- The upper cover of an inspection drone: it keeps rain and sun off the electronics and gives the aircraft its face.
- Datum: the plane of its lower rim, at the frame's centre; the nose is at -y.
- Seal: a flat, twelve-sided foam ring, 386 mm across flats and 6 mm wide, pressed by the rim.
- Six posts, 176 mm out at 30°, 90° and so on. They are fitted to the cover's inner face within the first 11 mm above the rim, and carry it.
- Contents: a satellite receiver 50 mm across at (-61.5, -106.5), its top 62 mm up; cables over the middle, up to 54 mm; a power module at (46, 86), 15 mm up.
- The receiver must see the sky through the cover.
- Load: its own weight at up to 25 g in a hard landing. It is lifted off by hand for service.
- 150 a year.

The receiver looks through the cover, so metal is out. Vacuum-formed PC-ABS needs one tool, and it keeps its shape in the sun better than plain ABS. The wall is 0.75 mm, to save weight.

- A flat lid of that thickness would flap. A central spine 114 mm high, a rib 72 mm high on each side and a ledge at 26 mm break the top into narrower, stiffer strips.
- The rib on the -x side is high enough to clear the receiver by 9 mm: 72 - 0.75 - 62.
- The skirt has twelve facets and leans in by 11°, or 15° at the nose, so the shell leaves its tool freely.
- The rim is 384 mm across flats. It lands 1 mm inside the seal's outer edge and about 4 mm from its inner edge, which allows for scatter in forming and trimming.
- Creases are rounded to 6 mm, so the sheet doesn't thin at sharp corners.
- Each rib has a shallow scoop at its front.

The model, in CadQuery:

```python
"""Canopy."""

import math
import cadquery as cq

TRIM = 2  # the room inside is cut this far past the rim, so that the shell is open below
BODY_APOTHEM, BODY_CORNER_R = 192, 8
CANOPY_WALL = 0.75
SKIRT_DRAFT, NOSE_DRAFT, CANOPY_EDGE_R = 11, 15, 6
RIB_X, LEDGE_X = 120, 172
SPINE_BLEND, RIB_BLEND = (0.4, 0.75), (0.57, 0.57)  # fullness of the crown and the foot of each flank
SCOOP_R, SCOOP_SLOPE, SCOOP_AT, SCOOP_TURN = 70, 52, (164, 19, 72), -60
CANOPY_STEP = 9
CANOPY_ROWS = [  # y, half width of the spine, x of the channel, heights of spine, rib and ledge
    (-198, 42, 84, 80, 72, 26),
    (-171, 42, 84, 95, 72, 26),
    (-162, 42, 84, 104, 72, 26),
    (-153, 42, 84, 109, 72, 26),
    (-135, 42, 84, 112, 72, 26),
    (-90, 41, 84, 114, 72, 26),
    (-45, 41, 84, 112, 72, 26),
    (0, 43, 85, 106, 72, 26),
    (45, 47, 86, 95, 72, 26),
    (81, 52, 86, 80, 72, 26),
    (108, 56, 84, 64, 71, 26),
    (135, 58, 96, 49, 46, 26),
    (162, 50, 110, 34, 30, 22),
    (198, 50, 110, 12, 10, 8),
]


def facets(apothems):
    """Corners of the twelve-sided outline; facet 0 looks along +x."""
    turn = [math.radians(30 * k) for k in range(13)]
    return [(2 * (p * math.sin(b) - q * math.sin(a)), 2 * (q * math.cos(a) - p * math.cos(b)))
            for a, b, p, q in zip(turn, turn[1:], apothems, apothems[1:] + apothems[:1])]


def row_at(rows, y):
    """The sizes at y, on curves that pass through the rows and never overshoot them."""
    rates = [[(v - u) / (b[0] - a[0]) for u, v in zip(a, b)] for a, b in zip(rows, rows[1:])]
    slopes = [rates[0], *([2 * p * q / (p + q) if p * q > 0 else 0 for p, q in zip(a, b)] for a, b in zip(rates, rates[1:])), rates[-1]]
    k = min(max(sum(r[0] <= y for r in rows), 1), len(rows) - 1) - 1
    h = rows[k + 1][0] - rows[k][0]
    t = (y - rows[k][0]) / h
    return [(1 + 2 * t) * (1 - t) ** 2 * a + t * (1 - t) ** 2 * h * p + t * t * (3 - 2 * t) * b + t * t * (t - 1) * h * q
            for a, b, p, q in zip(rows[k], rows[k + 1], slopes[k], slopes[k + 1])][1:]


def flank(side, x0, z0, x1, z1, blend, wall):
    """Control points of the S-shaped step between two levels, set in by wall."""
    run, (crown, foot) = x1 - x0, blend
    shift = wall * math.tan(math.atan(2 * (z0 - z1) / (run * (2 - crown - foot))) / 2)
    return [(side * (x - shift), z) for x, z in ((x0, z0), (x0 + crown * run, z0), (x1 - foot * run, z1), (x1, z1))]


def creases(part, above):
    """The edges above that height at which two faces meet at an angle."""
    normals = {}
    for face in part.Faces():
        for edge in face.Edges():
            normals.setdefault(edge.hashCode(), []).append(face.normalAt(edge.positionAt(0.5)))
    found = []
    for edge in part.Edges():
        n = normals[edge.hashCode()]
        if edge.positionAt(0.5).z > above and math.degrees(n[0].getAngle(n[-1])) > 5:
            found.append(edge)
    return found


def skirt_apothem(z, draft, wall):
    return BODY_APOTHEM - z * math.tan(math.radians(draft)) - wall / math.cos(math.radians(draft))


def canopy_body(wall=0, below=0):
    """The canopy as a solid, or with wall the room inside it, which reaches below the rim."""
    edge_x, floor_z, roof_z = BODY_APOTHEM + 18, -40, 120

    sections = []
    for y in range(CANOPY_ROWS[0][0], CANOPY_ROWS[-1][0] + 1, CANOPY_STEP):
        spine_x, channel_x, *heights = row_at(CANOPY_ROWS, y)
        rises = [b - a for a, b in zip(row_at(CANOPY_ROWS, y - 0.5)[2:], row_at(CANOPY_ROWS, y + 0.5)[2:])]
        spine, rib, ledge = (z - wall * math.hypot(1, rise) for z, rise in zip(heights, rises))
        inner, left_inner = [flank(side, spine_x, spine, channel_x, rib, SPINE_BLEND, wall) for side in (1, -1)]
        outer, left_outer = [flank(side, RIB_X, rib, LEDGE_X, ledge, RIB_BLEND, wall) for side in (1, -1)]
        section = (
            cq.Workplane("XZ", origin=(0, y, 0))
            .bezier(inner)
            .lineTo(*outer[0])
            .bezier(outer)
            .lineTo(edge_x, ledge)
            .lineTo(edge_x, floor_z)
            .lineTo(-edge_x, floor_z)
            .lineTo(-edge_x, ledge)
            .lineTo(*left_outer[-1])
            .bezier(left_outer[::-1])
            .lineTo(*left_inner[-1])
            .bezier(left_inner[::-1])
            .close()
        )
        sections.append(section.val())
    dome = cq.Workplane(obj=cq.Solid.makeLoft(sections))

    outlines = []
    for z in (-below, roof_z):
        corners = facets([skirt_apothem(z, NOSE_DRAFT if turn == 270 else SKIRT_DRAFT, wall) for turn in range(0, 360, 30)])
        outlines.append(cq.Wire.makePolygon([cq.Vector(x, y, z) for x, y in corners], close=True))
    skirt = (
        cq.Workplane(obj=cq.Solid.makeLoft(outlines, True))
        .edges()
        .filter(lambda e: 1 < e.Center().z < roof_z - 1)
        .fillet(BODY_CORNER_R - wall)
    )

    # a scoop at the front of each rib
    scoop_place = (
        cq.Location((0, 0, 0), (0, 0, 1), SCOOP_TURN)
        * cq.Location(SCOOP_AT)
        * cq.Location((0, 0, 0), (0, 1, 0), SCOOP_SLOPE)
        * cq.Location((0, 0, SCOOP_R))
    )
    scoop = cq.Solid.makeCylinder(SCOOP_R + wall, 110, cq.Vector(-55, 0, 0), cq.Vector(1, 0, 0)).moved(scoop_place)
    scoops = cq.Workplane(obj=scoop).mirror("YZ", union=True)

    dome = dome.intersect(skirt).cut(scoops)
    return dome.newObject(creases(dome.val(), 1)).fillet(CANOPY_EDGE_R - wall)


result = canopy_body().cut(canopy_body(CANOPY_WALL, TRIM))
```
